Wanted: the housing round a servo motor's holding brake, 10,000 a year. Datum: motor axis and front end face, z to the rear, y up.

1. It fills the 41 mm between two end pieces. Each enters it with a 74.95 spigot, 5 long, with an O-ring.
2. The brake inside is 70 across.
3. Outside: 80 square. M6 cap screws, heads 10 across, and their key pass along all four corners on a 90 circle.
4. M4 screws from the front end piece reach 11 deep at (22, 35) and its quarter turns. Long M4 screws pass right through at (35, 22) and its quarter turns.
5. The outlet box has M2.5 screws at x = ±13.5, z = 8 and 26, outside its gasket. The gasket's opening is 18 wide, from z = 5 to 29.
6. Two plugs go in from above at z = 18, between x = -9 and 9. An earth screw sits beside them.
7. IP65.

Nothing in the outline changes along the 41 mm, so I saw the piece from a 6063 extrusion with the corner channels and screw lobes already in it. The channel's root is R5.5, which clears a 10 mm screw head by 0.25.

The extruded bore is 73.5, which leaves 3.25 of wall at the flats. Both ends are bored to 75 for 5.5 mm to take the spigots, each with a lead-in for the O-ring.

The box screws lie outside the gasket, so their holes must not break through. At x = 13.5 the round bore leaves 5.8 of wall, and the drilled holes end at about 5.1. A milled slot, 18 x 13 with R3.5 corners and centred at z = 16, lets the plugs in. The M3 earth hole can go right through, as it lies inside the gasket's opening.

The model, in build123d:

```python
"""Brake housing, from its front end face at z = 0. Z_ names are stations behind the motor's mounting face."""

import math
from build123d import *

SIDE = 80
CHANNEL = 26.5  # from the centre to the walls of the corner channels, which clear the mounting bolts
LOBE_R = 4.5
CHANNEL_R = 5.5
LOBE_HOLE = (22, 35)  # each of the eight lobes can take a screw
FLANGE_L = 10
HOUSING_L = 95
PLATE_L = 10
BRAKE_HOUSING_L = 41
Z_HOUSING = FLANGE_L
Z_PLATE = Z_HOUSING + HOUSING_L
Z_BRAKE_HOUSING = Z_PLATE + PLATE_L
CORE_DRAFT = 3
EXTRUDED_BORE = 73.5
SEAT_D, SEAT_L = 75, 5.5
LEAD_IN = 0.5
PITCH = {2.5: 0.45, 3: 0.5, 4: 0.7, 6: 1}
CLEAR = {2.5: 2.9, 3: 3.4, 4: 4.5}
BLIND = {2.5: (4, 4.7), 3: (10, 12), 4: (13, 16), 6: (25, 28)}
DRILL_POINT = 140
Z_BOXES = (117, 160)
BOX_SCREW_X = 13.5
BOX_SCREW_Y = (6, 24)
WIRE_SLOT, WIRE_SLOT_R, WIRE_SLOT_Y = (18, 13), 3.5, (14, 20)  # size, corner radius, and the middle's distance from the outlet box's front edge: here the first
TOP_WALL = 10  # what is cut this deep goes through it
EARTH_AT = (5.5, 23.5)  # under the outlet box, on metal that is masked from the paint


def polar(radius, angle):
    return radius * math.cos(math.radians(angle)), radius * math.sin(math.radians(angle))


def turned(point, angle):
    c, s = polar(1, angle)
    return point[0] * c - point[1] * s, point[0] * s + point[1] * c


def lean(height, angle=CORE_DRAFT):
    return height * math.tan(math.radians(angle))


FRONT_SCREWS = [turned(LOBE_HOLE[::-1], 90 * k) for k in range(4)]  # the long screws, which pass right through
OTHER_SCREWS = [turned(LOBE_HOLE, 90 * k) for k in range(4)]  # the screws from the front end piece
BOX_SCREWS = [(side * BOX_SCREW_X, y) for y in BOX_SCREW_Y for side in (-1, 1)]
BODY_CORNERS = [(*turned((x, y), 90 * k), r) for k in range(4)
                for x, y, r in ((SIDE / 2, CHANNEL, LOBE_R), (CHANNEL, CHANNEL, CHANNEL_R), (CHANNEL, SIDE / 2, LOBE_R))]


def outline(corners, plane=Plane.XY):
    """A face through corners (x, y), or (x, y, radius) where they are rounded."""
    with BuildSketch(plane) as face:
        with BuildLine():
            Polyline(*[corner[:2] for corner in corners], close=True)
        make_face()
        for corner in corners:
            if len(corner) > 2:
                fillet(face.vertices().sort_by_distance((*corner[:2], 0))[0], corner[2])
    return face.sketch


def section(*corners):
    """Half a section through the axis, from (radius, z) corners."""
    return outline(corners, Plane.XZ)


def seat_cut(face, way, depth, seat=SEAT_D):
    """A bored seat with its lead-in."""
    r = seat / 2
    return section((0, face), (r + LEAD_IN, face), (r, face + way * LEAD_IN), (r, face + way * depth), (0, face + way * depth))


def tapped_hole(size):
    """A blind tapped hole, from z = 0 down."""
    thread, deep = BLIND[size]
    core = (size - PITCH[size]) / 2
    with BuildPart() as hole:
        revolve(section((0, 0), (size / 2, 0), (size / 2, -thread), (core, -thread), (core, -deep),
                        (0, -deep - lean(core, 90 - DRILL_POINT / 2))), Axis.Z)
    return hole.part


def on_face(points, z, way):
    return [Location(Plane((x, y, z), (1, 0, 0), (0, 0, way))) for x, y in points]


def top_face(y):
    """The body's top face under a box that starts at y; its x and y are the box's."""
    return Plane((0, SIDE / 2, y), (-1, 0, 0), (0, 1, 0))


def extrusion(length):
    with BuildPart() as tube:
        extrude(outline(BODY_CORNERS), amount=length)
        Hole(EXTRUDED_BORE / 2)
    return tube.part


def wire_slot(along):
    """The way through a top wall under a box, from z = 0 down."""
    with BuildPart() as slot:
        with BuildSketch():
            with Locations((0, along)):
                RectangleRounded(*WIRE_SLOT, WIRE_SLOT_R)
        extrude(amount=-TOP_WALL)
    return slot.part


with BuildPart() as housing:
    add(extrusion(BRAKE_HOUSING_L))
    revolve(seat_cut(0, 1, SEAT_L), Axis.Z, mode=Mode.SUBTRACT)
    revolve(seat_cut(BRAKE_HOUSING_L, -1, SEAT_L), Axis.Z, mode=Mode.SUBTRACT)
    with Locations(*FRONT_SCREWS):
        Hole(CLEAR[4] / 2)
    with Locations(*on_face(OTHER_SCREWS, 0, -1)):
        add(tapped_hole(4), mode=Mode.SUBTRACT)
    with Locations(top_face(Z_BOXES[0] - Z_BRAKE_HOUSING)):
        add(wire_slot(WIRE_SLOT_Y[0]), mode=Mode.SUBTRACT)
        with Locations(*BOX_SCREWS):
            add(tapped_hole(2.5), mode=Mode.SUBTRACT)  # blind, as they lie outside the gasket
        with Locations(EARTH_AT):
            Hole(3 / 2, TOP_WALL)  # M3

result = housing.part
```
